Design the rear bearing carrier of a servo motor; depths run rearward from the face that its rear cover sits on. A housing with a 62 mm bore butts on at −28, with an O-ring of 1.5 mm cord. A 28 × 8 mm bearing lies from −4 to +4 and must be held axially against 202 N. Ahead of it a 48 mm holding brake, 3 N m, has its back at −4, with three M3 threads, a peg opposite one of them and two wires, 4 and 12 degrees off the top, all on a 41 mm circle. A sensor sits at +9 on a 24 mm pilot, with two M3 screws on a 46 mm circle; an earth lug and a socket need M3 threads on the same circle. M4 tie screws at ±18, ±29.7 mm have their heads at −20 on 1 mm seals. M3 cover screws go in at ±29.7, ±18. A lead guide 13 mm wide passes 24.4 to 27.6 mm above the axis. Stay within 70 mm square, corners open for a 4 mm hex key to M5 mounting bolts on a 75 to 82 mm circle. 20,000 a year, IP65.

Everything here hangs on the bearing's place, so brake pilot, bearing seat and sensor pilot are turned in one A380 die casting. The bearing rests against a shoulder at +4. The web's front face lies at −3.7, so the bearing stands 0.3 mm proud of it and the brake's three screws clamp the outer ring. No separate retainer is needed.

The brake is centred in a 48.06 mm recess 2 mm deep. A 34 mm hub leaves 3 mm of wall round the bearing, and four posts tied to it carry sensor, earth lug and socket at +9. A window through the web, 38 degrees wide, lets the lead guide and the brake's wires through.

The tie screws' heads sit at the bottom of deep cored holes, so ordinary 100 mm screws reach the front. Cored pockets thin the lobes. The corner notches start 23.5 mm from the middle planes, which lets a key reach the mounting bolts.

CAD program (CadQuery, mm):

```python
"""Rear shield. Origin in the face that the cover sits on; the cup round the brake lies ahead of it.

z points rearward and y up. Names ending in _AT are depths behind the motor's front mounting face, which lies 128 ahead of the origin.
"""

import math
import cadquery as cq

SQUARE = 70
DRAFT = 1  # degrees, on the body's outside, the room round the brake and the tie screws' holes
CORE_DRAFT = 1.5
CAST_FILLET = 0.8
LEAD_IN = 0.5
SHIELD_AT = 100
COVER_AT = 128
KEY_NOTCH = 23.5
NOTCH_R, LIP_R = 4.5, 2
SPIGOT_D, SPIGOT_L, SPIGOT_BORE = 61.97, 5, 57
GLAND_D, GLAND_W, GLAND_FROM = 59.7, 2, 1.3  # groove for an O-ring 59 x 1.5
SCREW_NEAR, SCREW_FAR = 18, 29.7  # the eight screw places, off the two middle planes
TIE_SPOTS = [(a * SCREW_NEAR, b * SCREW_FAR) for a in (1, -1) for b in (1, -1)]
COVER_SPOTS = [(y, x) for x, y in TIE_SPOTS]
TIE_HEAD_AT = 108
TIE_POCKET_D = 7.4
TIE_SEAL_T = 1
POCKET_WALL = 1.8
POCKET_SLANT = 25
SHIELD_POCKET_R = 2
CLEARANCE = {3: 3.4, 4: 4.5}
PITCH = {3: 0.5, 4: 0.7}
BRAKE_SEAT_DEPTH, CLAMP_GAP = 2, 0.3  # the rear bearing stands proud of the web by the gap, so that the brake's screws clamp its outer ring
SHIELD_HUB_D, SHIELD_HUB_BORE, HUB_FILLET = 34, 24, 0.6
POST_D, POST_CIRCLE, POST_THREAD = 7, 46, 7.5
ENCODER_POSTS, EARTH_POST, SOCKET_POST = (0, 180), 52, 128
POSTS = (*ENCODER_POSTS, EARTH_POST, SOCKET_POST)
WINDOW_MIDDLE, WINDOW_SPAN, WINDOW_IN, WINDOW_OUT = 90, 38, 19, 28.8  # way for the lead guide and the brake's leads
COVER_THREAD = 6
REAR_OD = 28
REAR_W = 8
REAR_AT = 124
BEARING_SLIDE = 0.01
SHIELD_WEB = COVER_AT - REAR_AT - CLAMP_GAP
BRAKE_D = 48
BRAKE_CIRCLE = 41
BRAKE_FIRST = 30
BRAKE_PEG_ANGLE = 210
ENCODER_AT = 137


def polar(r, degrees):
    return r * math.cos(math.radians(degrees)), r * math.sin(math.radians(degrees))


BRAKE_SPOTS, BRAKE_PEG_SPOT = [polar(BRAKE_CIRCLE / 2, BRAKE_FIRST + 120 * k) for k in range(3)], polar(BRAKE_CIRCLE / 2, BRAKE_PEG_ANGLE)


def slope(length, degrees=DRAFT):
    return length * math.tan(math.radians(degrees))


def turned(points):
    """A round piece about the z axis, from the (radius, z) points of its half section."""
    return cq.Workplane("XZ").polyline(points).close().revolve(360, (0, 0, 0), (0, 1, 0))


def drill_depth(size, thread):
    """A blind tapped hole is drilled two pitches past its thread."""
    return thread + 2 * PITCH[size]


def tapped_hole(size, thread):
    """A blind tapped hole from z = 0 down: the thread at its major diameter, then the tap drill and its point."""
    core, deep = (size - PITCH[size]) / 2, drill_depth(size, thread)
    return turned([(0, 0), (size / 2, 0), (size / 2, -thread), (core, -thread), (core, -deep), (0, -deep - slope(core, 20))])


def body_outline():
    """The square of the body, with a notch at each corner in line with the mounting bolt."""
    return (
        cq.Sketch()
        .rect(SQUARE, 2 * KEY_NOTCH)
        .rect(2 * KEY_NOTCH, SQUARE)
        .clean()
        .vertices(">X or <X or >Y or <Y")
        .fillet(LIP_R)
        .reset()
        .vertices()
        .filter(lambda v: v.Center().Length < SQUARE / 2)
        .fillet(NOTCH_R)
        .reset()
    )


def lobe_pockets(flats, notch, corner, start, end):
    """Four cored pockets, two in each lobe at the sides, between the spigot, the flat and the notch."""
    x, y, clear = flats / 2 - POCKET_WALL, notch - POCKET_WALL, SPIGOT_D / 2 + CAST_FILLET
    c, s = polar(1, POCKET_SLANT)
    first = (x, (clear - c * x) / s)
    triangle = cq.Sketch().polygon([first, (x, y), ((clear - s * y) / c, y), first]).vertices().fillet(corner).reset()
    return (
        cq.Workplane("XY", origin=(0, 0, start))
        .placeSketch(triangle)
        .extrude(end - start, taper=CORE_DRAFT)
        .faces(">Z")
        .edges()
        .fillet(CAST_FILLET)
        .mirror("YZ", union=True)
        .mirror("XZ", union=True)
    )


def spigot_skin(root, way):
    """The outside of a spigot from its root at z = root, pointing along way: O-ring groove and lead-in."""
    r, g = SPIGOT_D / 2, GLAND_D / 2
    skin = [(r, 0), (r, GLAND_FROM), (g, GLAND_FROM), (g, GLAND_FROM + GLAND_W), (r, GLAND_FROM + GLAND_W), (r, SPIGOT_L - LEAD_IN), (r - LEAD_IN, SPIGOT_L)]
    return [(x, root + way * z) for x, z in skin]


REAR_SEAT_BORE = REAR_OD + BEARING_SLIDE
BRAKE_SEAT_D = BRAKE_D + 0.06


def shield_bore():
    """From the front: the brake's pilot, the rear bearing's seat and shoulder, the encoder's pilot."""
    brake, seat, pilot = BRAKE_SEAT_D / 2, REAR_SEAT_BORE / 2, SHIELD_HUB_BORE / 2
    floor = REAR_AT + REAR_W - COVER_AT
    return [(brake + LEAD_IN, -SHIELD_WEB - BRAKE_SEAT_DEPTH), (brake, LEAD_IN - SHIELD_WEB - BRAKE_SEAT_DEPTH), (brake, -SHIELD_WEB), (seat + LEAD_IN, -SHIELD_WEB), (seat, LEAD_IN - SHIELD_WEB),
            (seat, floor), (pilot, floor), (pilot, ENCODER_AT - COVER_AT)]


def window_core():
    """The way for the leads through the shield's web."""
    sides = [polar(2 * WINDOW_OUT, WINDOW_MIDDLE + k * WINDOW_SPAN / 2) for k in (-1, 1)]
    window = (
        cq.Sketch()
        .circle(WINDOW_OUT)
        .circle(WINDOW_IN, mode="s")
        .polygon([(0, 0), *sides, (0, 0)], mode="i")
        .vertices()
        .fillet(2)
        .reset()
    )
    return cq.Workplane("XY").placeSketch(window).extrude(-SHIELD_WEB - BRAKE_SEAT_DEPTH - 1.5, taper=2 * CORE_DRAFT)


def shield_hub():
    """The bearing hub, and the posts for the encoder, the earth lead and the socket that are tied to it."""
    hub_r, post_r, reach = SHIELD_HUB_D / 2, (POST_D + 1) / 2, POST_CIRCLE / 2
    root = math.degrees(math.asin(post_r / hub_r))
    tip_r, tip = math.hypot(reach, post_r), math.degrees(math.atan2(post_r, reach))
    posts = sorted(POSTS)
    path = cq.Workplane("XY").moveTo(*polar(hub_r, posts[0] - root))
    for angle, after in zip(posts, [*posts[1:], posts[0] + 360]):
        path = (
            path.lineTo(*polar(tip_r, angle - tip))
            .threePointArc(polar(reach + post_r, angle), polar(tip_r, angle + tip))
            .lineTo(*polar(hub_r, angle + root))
            .threePointArc(polar(hub_r, (angle + after) / 2), polar(hub_r, after - root))
        )
    return (
        cq.Sketch()
        .face(path.close().val())
        .vertices()
        .filter(lambda v: abs(v.Center().Length - hub_r) < 0.01)
        .fillet(CAST_FILLET)
        .reset()
    )


machined = True

front, floor, top = SHIELD_AT - COVER_AT, -SHIELD_WEB - BRAKE_SEAT_DEPTH, ENCODER_AT - COVER_AT
room, mouth, seat = SPIGOT_BORE / 2, front - SPIGOT_L, TIE_HEAD_AT - TIE_SEAL_T - COVER_AT

shield = cq.Workplane("XY").placeSketch(body_outline()).extrude(front, taper=DRAFT)
shield = shield.union(turned([(0, front), *spigot_skin(front, -1), (0, mouth)]))
brake_room = turned([(0, mouth), (room, mouth), (room - slope(floor - mouth), floor), (0, floor)])
shield = shield.cut(brake_room.faces(">Z").edges().fillet(CAST_FILLET))
shield = shield.union(cq.Workplane("XY").placeSketch(shield_hub()).extrude(top, taper=CORE_DRAFT))
shield = (
    shield.edges()
    .filter(lambda e: abs(e.Center().z) < 0.01 and e.Center().Length < 30)  # the foot of the hub and its posts
    .fillet(HUB_FILLET)
)
shield = shield.cut(window_core())
shield = shield.cut(lobe_pockets(SQUARE + 2 * slope(front), KEY_NOTCH + slope(front), SHIELD_POCKET_R, front, -COVER_THREAD))

# the tie screws' holes are cored from both ends
tie_hole = turned([
    (0, 0), (TIE_POCKET_D / 2 + slope(-seat), 0), (TIE_POCKET_D / 2, seat),
    (CLEARANCE[4] / 2, seat), (CLEARANCE[4] / 2 + slope(seat - front), front), (0, front),
]).val()
shield = shield.cut(cq.Workplane("XY").pushPoints(TIE_SPOTS).eachpoint(lambda loc: tie_hole.moved(loc)))

if machined:
    shield = shield.cut(turned([(0, floor), *shield_bore(), (0, top)]))
    shield = shield.cut(cq.Workplane("XY").pushPoints([*BRAKE_SPOTS, BRAKE_PEG_SPOT]).circle(CLEARANCE[3] / 2).extrude(floor))
    shield = shield.cut(cq.Workplane("XY").pushPoints(COVER_SPOTS).circle(3 / 2).extrude(-COVER_THREAD - 2))  # M3, through into the pockets
    post_hole = tapped_hole(3, POST_THREAD).translate((0, 0, top)).val()
    shield = shield.cut(
        cq.Workplane("XY").pushPoints([polar(POST_CIRCLE / 2, a) for a in POSTS]).eachpoint(lambda loc: post_hole.moved(loc))
    )

result = shield
```
